This part is the fixed body of a cryopump's relief valve: it joins the vent tube to a screwed cap that holds the moving poppet.

- Vent tube: 15.875 mm outside, 12.7 mm bore, entering 5 mm from behind.
- Cap: M26 x 1 internal thread, 33.5 mm outside, skirt 8 mm long. Beside its flat web the thread is undercut to 26.4 mm for 2.5 mm.
- O-ring between this part and the web: 22 x 1.78 mm.
- Six 3.5 mm vents in the web, on a 14.5 mm circle, must stay open.
- Spring, seat and clip, up to 10 mm across, reach 12.7 mm back from the web; a 5 mm stem reaches 14.5 mm.
- A user's vent line adapter may be added round the cap, with four M3 screws on a 46 mm circle.
- Room: the pump's base lies 36.5 mm below the axis, a wall 37 mm to one side.
- Vacuum inside, 25 kPa gauge when venting, 70 °C. 600 a year.

Nearly everything here is round about one axis, so the part is turned from 304 bar, which welds to the vent tube. It is 19.5 mm long.

The cap's web stops against the end of a 22 mm spigot, 1.4 mm long. That stop sets the O-ring's squeeze: 1.78 to 1.4 mm, or 21%, however hard the cap is tightened. The 30 mm collar behind the thread ends 8.5 mm from the web, so the 8 mm skirt never reaches it first.

The front is bored 18.5 mm wide and 13 mm deep. The web's vents span 14.5 + 3.5 = 18 mm, and the tube's 12.7 mm bore carried forward would have covered most of them. The clip has 0.3 mm to spare at the bottom, and the stem's tip passes into the 12.7 mm bore.

At the back, a 55 mm disc carries the four M3 threads for the adapter, outside the cap. It is 6 mm thick and clears the base by 9 mm.

The part in OpenSCAD (millimetres):

```openscad
// Relief flange. Its axis, level on the pump, is drawn upright:
// the disc's back is at z = 0, and the cap's web stops at z = 19.5.

$fn = 96;

M3 = 3;
EDGE = 0.5;
BREAK = 0.3;  // chamfer on the collar's front edge
O020 = 22;
ROOM = [2.4, 1.4];  // width and depth for a 1.78 ring
BRANCH_BORE = 12.7;
ELBOW_D = 15.875;
ELBOW_SOCKET = 5;
// [diameter, length]
RELIEF_DISC = [55, 6];
RELIEF_NECK = [30, 5];
RELIEF_L = 19.5;
RELIEF_BORE = [18.5, 13];
RELIEF_PCD = 46;
RELIEF_THREAD = [26, 1];  // diameter, pitch
PLUG_NECK = 2;
eps = 0.01;

// The diameter of a thread's relief.
function neck(thread) = thread[0] - 1.5 * thread[1];

// Half the profile of a plain step that starts at z.
function plain(d, z, length) = [[d / 2, z], [d / 2, z + length]];

// A step that ends in a chamfer.
function led_out(d, z, length, edge = EDGE) =
    [[d / 2, z], [d / 2, z + length - edge], [d / 2 - edge, z + length]];

step = ROOM[1];
thread = RELIEF_L - RELIEF_DISC[1] - RELIEF_NECK[1] - PLUG_NECK - step;

neck_z = RELIEF_DISC[1];
relief_z = neck_z + RELIEF_NECK[1];
thread_z = relief_z + PLUG_NECK;
step_z = thread_z + thread;

module body() {
    rotate_extrude()
        polygon(concat(
            [[0, 0], [RELIEF_DISC[0] / 2 - EDGE, 0]],
            led_out(RELIEF_DISC[0], EDGE, RELIEF_DISC[1] - EDGE),
            led_out(RELIEF_NECK[0], neck_z, RELIEF_NECK[1], BREAK),
            plain(neck(RELIEF_THREAD), relief_z, PLUG_NECK),
            led_out(RELIEF_THREAD[0], thread_z, thread),
            plain(O020, step_z, step),
            [[0, RELIEF_L]]
        ));
}

difference() {
    body();

    translate([0, 0, RELIEF_L - RELIEF_BORE[1]])
        cylinder(d = RELIEF_BORE[0], h = RELIEF_BORE[1] + eps);
    translate([0, 0, -eps])
        cylinder(d = BRANCH_BORE, h = RELIEF_L + 2 * eps);
    translate([0, 0, -eps])
        cylinder(d = round(ELBOW_D), h = ELBOW_SOCKET + eps);

    // for a vent line adapter
    for (k = [0:3])
        rotate([0, 0, 45 + 90 * k])
            translate([RELIEF_PCD / 2, 0, -eps])
                cylinder(d = M3, h = RELIEF_DISC[1] + 2 * eps);
}
```
